Inside the battery, 26 cells stand on end under a metal lid. Something must insulate their live ends (54.6 V), press the block down and hold the management board.

Heights count from the cells' ends; x and z from the pack's middle. The cells are 21 mm across and stand in four rows along z, 21.4 mm apart in each row: six each at x ±29.7 and seven each at x ±10.7, every row centred on the middle. A foam pad, 2 mm thick and squeezed to 1.4 mm, lies on the cells under your part. The lid's inner face is at 10 mm. Over the board it has a pocket 4 mm deep, to x ±32 and from z -53 to 56. The board is 60 × 100 × 8 mm and sits in the middle.

The case is 82 × 154 mm inside. The lid's screw posts, 8 mm wide, stand at x ±28.5, z ±69.5. Two 4.3 mm wires rise from the cells at x ±11, around z 60. They go back down past the lower end at x ±22.

One in each pack, 100 packs a year.

The lid is metal and the cells' ends are live, so the part between them must insulate: PA12, printed, as 100 a year need no mould.

A plate 1.6 mm thick covers the cells, except for two strips at the lower end. Along its sides stand two bars, 8.5 mm wide and 128 mm long, which reach up to the lid at 10 mm. When the lid is screwed down, it bears on these bars and presses plate, pad and cells together, and the board between them carries nothing.

The bars leave a channel 64 mm wide for the 60 mm board. The channel is open at both ends, so the board is bonded to the plate. The board's top comes to 11 mm, inside the lid's pocket with 3 mm to spare.

At the upper end the plate narrows to 46 mm, to pass between the screw posts. At the lower end it narrows to 34 mm, which clears the wires at x ±22 by 3 mm. But the two end cells there reach out to x ±21.2, so the plate alone would leave a strip of each live end, up to 4.2 mm wide, bare under the metal lid. It can't be widened over them, as the wires start at x ±19.9. So before the pad goes on, each of these two ends gets a disc of self-adhesive insulating paper, 21 mm across, which covers the whole end. The paper is 0.2 mm thick, and the pad gives way to it. Two slots, 7 mm wide, let the wires up from the cells' poles.

The part in CadQuery (millimetres):

```python
"""Cell retainer. It insulates the cells' ends and carries the management board (GUARD). The lid bears on its two bars and so holds the cells down.

It lies as in the robot: heights run along y, from the cells' ends at y = 86, and the pack's middle is at x = 0, z = 1215.
"""

import cadquery as cq

HEIGHT = 1700
PACK_HALF, PACK_ENDS, PACK_FLOOR, PACK_LID = 43, (1136, 1294), 8, 96
CELL = (21, 70)
CELL_PITCH = (19, 21.4)
GUARD_W = 60
CELL_PAD_FITTED = 1.4
RETAINER_T = 1.6

PACK_Z = sum(PACK_ENDS) / 2
CELL_Y = PACK_FLOOR + 8
RETAINER_Y = CELL_Y + CELL[1] + CELL_PAD_FITTED
GUARD_Y = RETAINER_Y + RETAINER_T


def over_cells():
    """What covers the cells' ends, between the lid's screws, with a hole for each pole's wire.
    The two end cells at the lower end reach past it, toward the wires; discs of insulating paper cover them."""
    (low, high), side, step = (PACK_ENDS[0] + 3.5, PACK_ENDS[1] - 3.5), PACK_HALF - 2.5, 3 * CELL_PITCH[1]
    half = [(17, low), (17, PACK_Z - step), (side, PACK_Z - step), (side, PACK_Z + step), (23, PACK_Z + step), (23, high)]
    return (
        cq.Workplane("XZ", origin=(0, RETAINER_Y, 0))
        .polyline(half + [(-x, z) for x, z in reversed(half)])
        .close()
        .pushPoints([(x, PACK_Z + step - 7 / 2) for x in (-11, 11)])
        .slot2D(7 + 7, 7, 90)
    )


retainer = over_cells().extrude(-(PACK_LID - RETAINER_Y))
board_space = cq.Workplane("XY", origin=(0, GUARD_Y, 0)).box(
    GUARD_W + 2 * 2, 2 * (PACK_LID - GUARD_Y), HEIGHT, centered=(True, False, False)
)

result = retainer.cut(board_space)
```
